- Right wall of a heated laboratory cabinet; 1,000 a year.
- Datum: x from the cabinet's middle, y back from its front, z up from its underside. Outer face x = 322; depth 660; top cover's underside z = 868.8.
- Floor and front frame lap its inner face by 24 mm. It also closes the front below z = 66 as far as x = 262, and the rear as far as x = 278.
- Two rails under the cover, 44 wide and 20 deep, come down at y = 58 and 618, then slide 8 mm forward to y = 50 and 610.
- Cover pins end at x = 308, y = 110 and 550, after the same slide: neck 3.5, head 6.4 mm.
- Rear M4 screws (x, z): (308, 175), (308, 775), (286, 190), (286, 410). M5 at (305, 852).
- Power switch: opening 22 along y, 28.5 along z, centred y = 66, z = 72.
- Load: 450 N down on each of two inside ledges, y = 54 and 614, each 59 long, 16 high and 6.35 mm thick, welded to the wall.
- Indoors, up to 70 °C, wiped with ethanol.

One folded sheet can be wall, front corner, rear edge and cover seat at once, so I use 1.21 mm DC01, laser cut and folded, then welded into the case and powder coated.

The rear flange is 44 mm wide, enough for all five nut holes: four of 5.4 mm for M4 clinch nuts and one of 6.4 mm for M5. The front flange stops at z = 66, where the front frame takes over.

The top flange is 24 mm wide but runs only from y = 84 to 584. Beyond that the wall stands plain, so the rails can drop in and slide. Two keyholes in the flange take the pins: an 8 mm hole passes the 6.4 mm head, and a 4.6 mm slot holds it.

Each ledge loads the wall with 450 N. A rail that sags between its ends bears on the ledge's inner edge, 6.35 + 1.21/2 = 7 mm off the middle of the wall's thickness, so it mostly bends the sheet: over the ledge's 59 mm that is 450 x 7/(59 x 1.21²/6) = 219 MPa. Compression adds 450/(59 x 1.21) = 6 MPa. The total of 225 MPa is beyond the 140 MPa at which the softest DC01 yields. Both ledges sit near stiffened edges, which take a share, but I can't count on them for that much.

So the ledges as drawn won't do. Each must be 120 mm long, with the extra 61 mm running toward the middle of the wall. Bending is then 450 x 7/(120 x 1.21²/6) = 108 MPa and compression 3 MPa, 111 MPa in all. The folded sheet stays as it is.

The model, in CadQuery:

```python
"""Right side."""

import cadquery as cq

T = 1.21
CLINCH = 5.4
SEAM = 0.3
W = 644
D = 660
H = 870
RIM, LAP = H - T, 24  # height of the flanges under the top cover; width of a welded lap
PLINTH_W, PLINTH_H = 524, 66
SILL_W = 555
FOOT_LINES = (50, D - 50)
SWITCH, SWITCH_CUT = (66, 72), (28.5, 22)
BOX_W = 592
BOX_Z = 475
BOX_SCREWS = [(BOX_W / 2 + 12, BOX_Z + z) for z in (-300, 300)]
TOP_PINS = [(308, y) for y in (110, 550)]
TOP_SLIDE = 8
RAIL_W = 44
STACKING_NUT = (305, 852)
TRAY_Z = 300
TRAY_SCREWS = [(286, TRAY_Z + z) for z in (-110, 110)]

first, last = FOOT_LINES[0] + RAIL_W / 2 + TOP_SLIDE + 4, FOOT_LINES[1] - RAIL_W / 2 - 4

# side wall and rear flange
wall = (
    cq.Workplane("XY")
    .moveTo(W / 2, 2 * T)
    .lineTo(W / 2, D - 2 * T)
    .tangentArcPoint((W / 2 - 2 * T, D), relative=False)
    .lineTo(SILL_W / 2 + SEAM, D)
    .lineTo(SILL_W / 2 + SEAM, D - T)
    .lineTo(W / 2 - 2 * T, D - T)
    .tangentArcPoint((W / 2 - T, D - 2 * T), relative=False)
    .lineTo(W / 2 - T, 2 * T)
    .close()
    .extrude(RIM - 2 * T)
)

# front flange beside the plinth
plinth_flange = (
    cq.Workplane("XY")
    .moveTo(PLINTH_W / 2 + SEAM, 0)
    .lineTo(W / 2 - 2 * T, 0)
    .tangentArcPoint((W / 2, 2 * T), relative=False)
    .lineTo(W / 2, LAP)
    .lineTo(W / 2 - T, LAP)
    .lineTo(W / 2 - T, 2 * T)
    .tangentArcPoint((W / 2 - 2 * T, T), relative=False)
    .lineTo(PLINTH_W / 2 + SEAM, T)
    .close()
    .extrude(PLINTH_H)
)

# flange under the top cover
top_flange = (
    cq.Workplane("XZ", origin=(0, first, 0))
    .moveTo(W / 2, RIM - LAP)
    .lineTo(W / 2, RIM - 2 * T)
    .tangentArcPoint((W / 2 - 2 * T, RIM), relative=False)
    .lineTo(W / 2 - LAP, RIM)
    .lineTo(W / 2 - LAP, RIM - T)
    .lineTo(W / 2 - 2 * T, RIM - T)
    .tangentArcPoint((W / 2 - T, RIM - 2 * T), relative=False)
    .lineTo(W / 2 - T, RIM - LAP)
    .close()
    .extrude(-(last - first))
)

panel = wall.union(plinth_flange).union(top_flange)

for y0, y1 in ((2 * T, first - 2), (last + 2, D - 4 * T)):
    # no flange where the top's rails come down
    panel = panel.union(
        cq.Workplane("XY", origin=(W / 2 - T, y0, RIM - LAP))
        .box(T, y1 - y0, LAP - SEAM, centered=False)
    )

# holes in the rear flange
rear = cq.Workplane("XZ", origin=(0, D, 0))
panel = panel.cut(rear.pushPoints(BOX_SCREWS + TRAY_SCREWS).circle(CLINCH / 2).extrude(4, both=True))
panel = panel.cut(rear.pushPoints([STACKING_NUT]).circle(6.4 / 2).extrude(4, both=True))

# keyholes for the pins of the top cover
top = cq.Workplane("XY", origin=(0, 0, RIM))
panel = panel.cut(
    top.pushPoints([(x, y + TOP_SLIDE) for x, y in TOP_PINS]).circle(8 / 2).extrude(4, both=True)
)
panel = panel.cut(
    top.pushPoints([(x, y + TOP_SLIDE / 2 - 3) for x, y in TOP_PINS])
    .rect(4.6, TOP_SLIDE)
    .extrude(4, both=True)
)

# window for the switch
result = panel.cut(
    cq.Workplane("YZ", origin=(W / 2, 0, 0))
    .center(*SWITCH)
    .rect(*SWITCH_CUT[::-1])
    .extrude(4, both=True)
)
```
